The right side brush of a robot vacuum needs a centre that carries three bundles of nylon bristles, each 48 mm long and 3 x 1.2 mm at its root, and that the user can pull off by hand to clear away hair. Heights count from the floor on the spindle's axis: the acetal spindle has a 4.1 mm square above z 9, below it a round bead of 5 mm that ends at z 7, and the robot's belly lies at z 13. Seen from above the brush turns anticlockwise at 160 rpm with up to 0.06 N m, its bristles must press lightly on the floor about 60 mm out, it strikes chair legs and sills, and nothing hard may hang lower than z 5; the brand needs 50,000 a year.

It must snap over a bead, be driven by a square and survive knocks, so the hub is a hard grade of TPE, moulded round the bristles. That holds them without glue or staples.

The square hole is 4.18 mm across, and through it the spindle drives the hub. Below it a round seat of about 5.2 mm takes the bead. The flats overlap the bead by about 0.4 mm on each side. The rubber gives way by that much when the hub is pushed on or pulled off, which I estimate at 30 N and want tested. A funnel at the top guides the spindle in.

The body is 20 mm across and fills z 5.6 to 12.5, half a millimetre under the belly. Its lower edge slopes, to ride over obstacles. Three arms, 5.2 x 3 mm, each grip 9 mm of a bundle and point down by 13.5 degrees, so the bristles meet the floor before their tips and bend by about 2.5 mm. The arms are set 2.5 mm to the trailing side. A ring groove in the top keeps the rubber from being one thick lump.

The model, in build123d:

```python
"""Brush hub right."""

from functools import cache
from math import cos, radians, tan
from build123d import *

DRAFT = 1
BELLY_Z = 13
BRUSH_REACH = 62
TUFT_ROOT, TUFT_Z, TUFT_TILT, TUFT_OFFSET, TUFT_T = 11.5, 10, 13.5, 2.5, 1.2
SPINDLE_AF = 4.1
SPINDLE_BEAD_D = 5
SPINDLE_BEAD_Z = 9
HUB_LOW, HUB_RIM_Z, HUB_ARM = 5.6, TUFT_Z + 0.3, 12


def rect(x0, x1, y0, y1, r=0):
    with BuildSketch() as s:
        with Locations(((x0 + x1) / 2, (y0 + y1) / 2)):
            RectangleRounded(x1 - x0, y1 - y0, r) if r else Rectangle(x1 - x0, y1 - y0)
    return s.sketch


def outline(points, r=0, grow=0):
    with BuildSketch() as s:
        with BuildLine():
            Polyline(*points, close=True)
        make_face()
        if grow:
            offset(amount=grow, kind=Kind.INTERSECTION)
        if r:
            fillet(s.vertices(), r)
    return s.sketch


def prism(sketch, z0, z1, draft=DRAFT):
    """The sketch at z0, drawn in by the draft on its way to z1."""
    way = (0, 0, 1 if z1 > z0 else -1)
    with BuildPart() as p:
        extrude(sketch, abs(z1 - z0), dir=way)
    sides = [f for f in p.faces() if abs(f.normal_at().Z) < 0.5]
    return Pos(0, 0, z0) * (p.solid().draft(sides, Plane((0, 0, 0), z_dir=way), draft) if draft else p.part)


def block(x0, x1, y0, y1, z0, z1, r=0, draft=DRAFT):
    return prism(rect(x0, x1, y0, y1, r), z0, z1, draft)


def turned(points, angles=(0, 360), rounds=()):
    """A profile (r, z) turned about Z. rounds: (corner, radius)."""
    with BuildPart() as p:
        with BuildSketch(Plane.XZ) as s:
            add(outline(points))
            for corner, radius in rounds:
                fillet(s.vertices().sort_by_distance((*corner, 0))[0], radius)
        revolve(axis=Axis.Z, revolution_arc=angles[1] - angles[0])
    return Rot(0, 0, angles[0]) * p.part


def along_y(sketch, y0, y1):
    """A sketch in x and z, drawn from y0 to y1."""
    return Plane.XZ * prism(sketch, -y1, -y0, 0)


def square(across, turn=0):
    with BuildSketch() as s:
        Rectangle(across, across, rotation=turn)
    return s.sketch


def cut(shapes):
    add(shapes, mode=Mode.SUBTRACT)


def tuft_places(hand):
    return [Rot(0, 0, 120 * k) * Pos(TUFT_ROOT, hand * TUFT_OFFSET, TUFT_Z) * Rot(0, TUFT_TILT, 0) for k in range(3)]


@cache
def make_bristle_tuft(on_floor=True):
    """A bundle of nylon bristles, straight when free and bent up 2.5 mm by the floor."""
    length, strands, half = BRUSH_REACH - TUFT_ROOT, 5, TUFT_T / 2
    edge = [(3, -1.5), (15, -1.5)]
    for k in range(strands):
        y = (k - (strands - 1) / 2) * 1.8
        edge += [(length, y - 0.45), (length, y + 0.45)] + [(24, (y + 0.9) * 0.45)] * (k < strands - 1)
    lift = length * tan(radians(TUFT_TILT)) - TUFT_Z / cos(radians(TUFT_TILT)) + half
    with BuildSketch() as side:
        with BuildLine():
            for z in (-half, half):
                Line((0, z), (HUB_ARM + 1, z))
                TangentArc((HUB_ARM + 1, z), (length, z + lift), tangent=(1, 0))
            Line((0, -half), (0, half))
            Line((length, lift - half), (length, lift + half))
        make_face()
    with BuildPart() as tuft:
        extrude(outline(edge + [(15, 1.5), (3, 1.5)]), half + lift if on_floor else half, both=True)
        if on_floor:
            add(along_y(side.sketch, -5, 5), mode=Mode.INTERSECT)
    return tuft.part


def make_brush_hub_left():
    """Of a hard grade, Shore 90 A. It goes on and comes off with about 30 N."""
    top, r = BELLY_Z - 0.5, SPINDLE_BEAD_D / 2 + 0.1
    with BuildPart() as hub:
        add(turned([(0, HUB_LOW), (5, HUB_LOW), (9.2, HUB_LOW + 2), (10, HUB_RIM_Z), (9.9, top), (0, top)]))
        for place in tuft_places(1):
            add(place * block(-4, HUB_ARM, -2.6, 2.6, -1.5, 1.5, 1, 0))
            cut(place * make_bristle_tuft())
        cut(turned([(5, top + 0.1), (5.1, HUB_LOW + 2.8), (6.9, HUB_LOW + 2.8), (7, top + 0.1)]))
        cut([prism(square(SPINDLE_AF + 0.08, 45), z, SPINDLE_BEAD_Z, 0.5) for z in (top, HUB_LOW)])
        cut(turned([(0, HUB_LOW), (r + 0.05, HUB_LOW), (r, SPINDLE_BEAD_Z - 0.6), (SPINDLE_AF / 2 - 0.05, SPINDLE_BEAD_Z), (0, SPINDLE_BEAD_Z)]))  # the bead's seat
        cut(turned([(0, top), (r + 0.1, top), (r - 0.7, top - 0.8), (0, top - 0.8)]))
    return hub.part


with BuildPart() as hub:
    add(make_brush_hub_left())
    mirror(about=Plane.XZ, mode=Mode.REPLACE)

result = hub.part
```
